A telescopic stay keeps a rolling drill upright on an outdoor sculpture. Design its inner member; one is made a year. Measure from the lower pivot.

- Lower pivot: an M4 bolt across a forked foot with a gap of 8.4 mm.
- The outer member carries a plastic gland of 8.3 mm bore and 24 mm length. It begins at 20 mm with the stay shut, and slides out by 93 mm in use and 110 mm at most.
- A guide bush, 16 mm long with an 8.1 mm bore, is glued on the far end and runs inside the outer tube. The tube is free up to 326 mm when shut.
- Gland and bush together must keep the two members in line at full reach.
- Sideways bending: about 0.5 N·m at the gland.
- The sliding surface is exposed to rain and cannot be painted.

An exposed sliding surface without paint asks for stainless steel. Bright 8 mm 304 bar fits fork, gland and bush as it comes, so the work is one cut, two 0.5 mm chamfers and one hole. Bending is slight: 0.5 N·m on an 8 mm round gives 10 MPa.

Length is the real choice. The rod ends 200 mm from the pivot. At 110 mm of travel the gland covers 130 to 154 mm, and the bush sits at 184 to 200 mm, so 30 mm still separate them and the stay stays straight. When shut, the rod's end is far from the end of the tube.

At the pivot, a 4.2 mm hole lets the rod swing on its M4 bolt. The rod runs on 5 mm past the hole's centre, which leaves 2.9 mm of steel beyond it.

The part in CadQuery (millimetres):

```python
"""Stay rod."""

import cadquery as cq

CHAMFER = 0.5
STAY_ROD_D = 8
STAY_ROD = (-5, 200)
STAY_EYE_D = 4.2

eye = cq.Workplane("YZ").circle(STAY_EYE_D / 2).extrude(STAY_ROD_D, both=True)

rod = (
    cq.Workplane("XY", origin=(0, 0, STAY_ROD[0]))
    .circle(STAY_ROD_D / 2)
    .extrude(STAY_ROD[1] - STAY_ROD[0])
    .edges("%CIRCLE")
    .chamfer(CHAMFER)
    .cut(eye)
)

result = rod
```
